A drone's folding arm is locked by a lever that swings a hardened pin into two hooks. Castings vary and wear, so the pin's place in the lever must be adjustable. This part carries the pin in the lever.

Datum: the lever's cross bore.

- Lever: bore 12 mm, through two cheeks, each 5.3 mm thick, 35 mm over both. The hooks start 18 mm from the lever's middle.
- Pin: 8 mm m6, 55 mm long, sticking out evenly at both ends. It must not turn or slide in this part.
- Adjustment: at least 0.4 mm either way along the pull, by turning the pin's ends. An M4 set screw in the lever then locks the part.
- Pull on the pin: 3 kN of preload; the arm's load adds to it, mostly at one end.
- Rain and fertiliser; never painted or oiled.
- Quantity: 12,000 a year.

The simplest adjuster here is a sleeve with its hole off centre. It turns from stainless 303 bar, which cuts well and needs no coating.

The outside is 11.97 mm, which leaves 0.03 mm of play in the 12 mm bore, and the length of 35 mm ends flush with the lever, clear of the hooks. The pin's seat is drilled and reamed to 7.99 mm, within 0.005 mm either way. An m6 pin, 8.006 to 8.015 mm, presses in by 0.011 to 0.030 mm and turns with the sleeve. About two thirds of that comes out at the sleeve's outside, which swells by 0.02 mm at most and stays free in the bore. A seat of 7.96 mm would be too tight: the pin is 0.046 to 0.055 mm larger, and the sleeve would swell by 0.03 to 0.037 mm, jam in the lever and couldn't be turned to adjust.

The seat lies 0.5 mm off centre. Set with that offset square to the pull, a quarter turn either way moves the pin by 0.5 mm, more than the 0.4 asked; the assembly shows it 19° from there. A larger throw would thin the wall, which is already down to 1.5 mm at one side. The preload leaves through the lever's two cheeks, where it presses the seat with 3,000 / (8 × 2 × 5.3) = 35 MPa, which leaves room for the arm's load.

Small 0.3 mm chamfers help it into the bore.

The model, in CadQuery:

```python
"""Latch eccentric."""

import cadquery as cq

LATCH_PIN_D = 8
EAR_Z = 18
LEVER_HALF = EAR_Z - 0.5
LATCH_PIN_SEAT = LATCH_PIN_D - 0.01  # reamed, within 0.005; a tighter one swells the sleeve until it jams in the lever
ECCENTRIC_D = 12
ECCENTRIC_THROW = 0.5


def make_latch_eccentric():
    return (
        cq.Workplane("XY")
        .circle(ECCENTRIC_D / 2 - 0.015)
        .extrude(LEVER_HALF, both=True)
        .edges("%CIRCLE and (>Z or <Z)")
        .chamfer(0.3)
        .cut(
            cq.Workplane("XY")
            .center(0, ECCENTRIC_THROW)
            .circle(LATCH_PIN_SEAT / 2)
            .extrude(LEVER_HALF + 1, both=True)
        )
    )


result = make_latch_eccentric()
```
